- Gives the heat of six Peltier modules to fan air: 432 W electrical, plus about 175 J/K x 3 °C/s = 525 W while the sample block above them cools.
- Datum: centre of the module field, on the seat. Modules are 35 mm square, centred at x = 0 and ±36, y = ±18 mm.
- Clamping: an M3 x 20 screw rises through each module with 797 N. Under its seat lie 14 mm disc springs and a washer, 2.55 mm high together. Modules and pads add 4.5 mm, and the screw needs about 5 mm of thread in the block.
- Seal frame and circuit board: M3 screws from above at (±46, ±61.5) and (71, ±22), entering 5.9 mm. The board ends at y = ±67.
- Two sensor lugs: M3 at (5, 81) and (45, 81).
- Chassis plate below: opening 120 x 160 mm centred at y = 11, M4 screws from below at (±68.5, -58) and (±68.5, 76).
- Duct: 122 mm wide, floor 51 mm below the plate's top. A 112 mm opening at the datum blows upward, and air leaves rearward.
- 1,500 a year.

Long parallel fins of one section call for an extrusion. I saw 6063 aluminium to 158 mm and face the seat, since the modules need it flat.

Twenty fins, 1.4 mm thick and 44 mm high, give about 20 x 2 x 44 x 158 mm² = 0.28 m², or 0.26 m² after the counterbores. They leave 7 mm above the duct's floor, where air spreads to the fins beyond the fan opening. The 12 mm base carries heat from the 107 x 71 mm module field out to the whole fin length. Its side margins rest on the chassis.

Six 14.5 mm counterbores come up through the fins and stop 8 mm below the seat. That leaves each clamp screw 20 - 2.55 - 8 - 4.5 = 4.95 mm in the block. With fins at 6 mm pitch, each counterbore cuts only two of them.

The M3 holes have 7 mm of thread and stay blind. The base runs 90 mm back from the datum but only 68 mm forward, because the sensor lugs sit behind the board.

The model, in CadQuery:

```python
"""Heat sink."""

import math
import cadquery as cq


def tan(a): return math.tan(math.radians(a))


def both(*spots): return [(s * x, y) for x, y in spots for s in (1, -1)]


MID = 42
PITCH = 9
MODULE_PITCH = 4 * PITCH
SINK_BASE = 12
SINK_HALF = 75
SINK_Y = (-26, 132)
FINS, FIN_T, FIN_PITCH, FIN_H, DISC_BORE, DISC_SEAT = 20, 1.4, 6, 44, 14.5, 8
FRAME_SCREWS, STACK_SCREWS = both((46, -61.5), (46, 61.5)), [(71, -22), (71, 22)]  # from the block's middle
SINK_SCREWS, SINK_SENSORS = both((68.5, -58), (68.5, 76)), [(5, 81), (45, 81)]


def drilled(d, depth):
    """A blind hole down from z = 0, with the drill's point."""
    return (
        cq.Workplane("XZ")
        .polyline([(0, 0), (d / 2, 0), (d / 2, -depth), (0, -depth - d / 2 / tan(59))])
        .close()
        .revolve(360, (0, 0), (0, 1))
    )


def tapped(d, pitch, depth, drill_depth):
    return drilled(d - pitch, drill_depth).union(cq.Workplane("XY").circle(d / 2).extrude(-depth))


ZONES = [k * MODULE_PITCH for k in (-1, 0, 1)]
MODULES = [(x, s * MODULE_PITCH // 2) for s in (-1, 1) for x in ZONES]


def sink_section():
    edges = [(k - (FINS - 1) / 2) * FIN_PITCH for k in range(FINS)]
    comb = [p for x in edges for p in ((x - FIN_T / 2, -SINK_BASE), (x - FIN_T / 2, -SINK_BASE - FIN_H), (x + FIN_T / 2, -SINK_BASE - FIN_H), (x + FIN_T / 2, -SINK_BASE))]
    return [(SINK_HALF, -SINK_BASE), (SINK_HALF, 0), (-SINK_HALF, 0), (-SINK_HALF, -SINK_BASE), *comb]


SINK_TAPS, SINK_TAP = FRAME_SCREWS + STACK_SCREWS + SINK_SENSORS, (7, 8)

tap = tapped(3, 0.5, *SINK_TAP).val()
taps = cq.Workplane("XY").pushPoints(SINK_TAPS).eachpoint(lambda loc: tap.moved(loc))
fin_tips = cq.Plane(origin=(0, 0, -SINK_BASE - FIN_H), xDir=(1, 0, 0), normal=(0, 0, -1))

result = (
    cq.Workplane("XZ", origin=(0, SINK_Y[1] - MID, 0))
    .polyline(sink_section())
    .close()
    .extrude(SINK_Y[1] - SINK_Y[0])
    .cut(taps)
    # the clamp screws and their springs
    .copyWorkplane(cq.Workplane(fin_tips))
    .pushPoints(MODULES)
    .cboreHole(3.4, DISC_BORE, FIN_H + SINK_BASE - DISC_SEAT, FIN_H + SINK_BASE)
    .copyWorkplane(cq.Workplane("XY"))
    .pushPoints(SINK_SCREWS)
    .hole(4, SINK_BASE)
)
```
